This part closes one end of a robot platform's welded body and forms the inner wall of the two legs there. Heights are from the floor, widths from the platform's middle. The side plates' inner faces stand at 490 mm, the legs' inner faces at 310 mm. The legs end at 85 mm, the deck's underside is at 584 mm, and a 10 mm belly plate butts against the part with its underside at 250 mm. Air hoses and cables enter each leg at 405 mm from the middle and 420 mm high, through 36 mm rubber grommets made for a 10 mm wall. A foot may be pulled up with 6 kN. Hands reach its lower edge. 100 are needed each year.

One flat plate can be both end wall and leg wall, which saves joints at the most loaded corners. It is cut by laser from 10 mm S355, the thickness that the grommets want.

The plate is 980 mm wide and reaches from 584 mm down to 85 mm at the legs. Between them a gap 620 mm wide is cut out up to 205 mm. That edge lies 45 mm under the belly plate, so the belly can be welded from below as well. Through the remaining 379 mm of height, 6 kN makes a shear of 1.6 MPa; stiffness and welding set the thickness, not strength.

Two 36 mm holes take the grommets, and there are two more at 455 mm from the middle, 210 mm up. No hose or cable runs through that lower pair and no need above asks for it, so it can be left out unless a use is named. Holes and lower edges are broken by 0.4 mm for the hand. The top and the outer sides, which go into welds, stay square. The legs' other plates are welded on along the gap's sides and the lower ends, where so small a break does no harm.

The part in FreeCAD (millimetres):

```python
"""End panel, lying flat: x runs from the platform's middle, y is the height above the floor."""

import FreeCAD as App
import Part
from FreeCAD import Vector

BREAK = 0.4  # the chamfer on cut edges that a hand meets
WIDTH = 1000
DECK_Z = 590
SKIN = 6
PLATE = 10
LEG_W = 190
LEG_Z = 85
END_Z = 205
UNDER_DECK = DECK_Z - SKIN
INSIDE_X = WIDTH / 2 - PLATE
FOOT_X = (WIDTH - LEG_W) / 2
LEG_SLOT_Z = 210
HOSE_HOLE_Z = 420
HOSE_HOLE = 36


def open_edges(plate, height):
    """A plate's openings, and its outline up to a height; the rest lies in welds."""
    flat_edges = [edge for edge in plate.Edges if edge.BoundBox.ZLength < 0.01]
    return [edge for edge in flat_edges if isinstance(edge.Curve, Part.Circle) or edge.BoundBox.YMax < height + BREAK]


piece = Part.makeBox(2 * INSIDE_X, UNDER_DECK - LEG_Z, PLATE, Vector(-INSIDE_X, LEG_Z, 0))
piece = piece.cut(Part.makeBox(WIDTH - 2 * LEG_W, 2 * END_Z, PLATE, Vector(LEG_W - WIDTH / 2, -END_Z, 0)))
for side in (1, -1):
    for x, z in ((FOOT_X, HOSE_HOLE_Z), (FOOT_X + 50, LEG_SLOT_Z)):
        piece = piece.cut(Part.makeCylinder(HOSE_HOLE / 2, PLATE, Vector(side * x, z, 0)))

result = piece.makeChamfer(BREAK, open_edges(piece, END_Z))
Part.show(result)
```
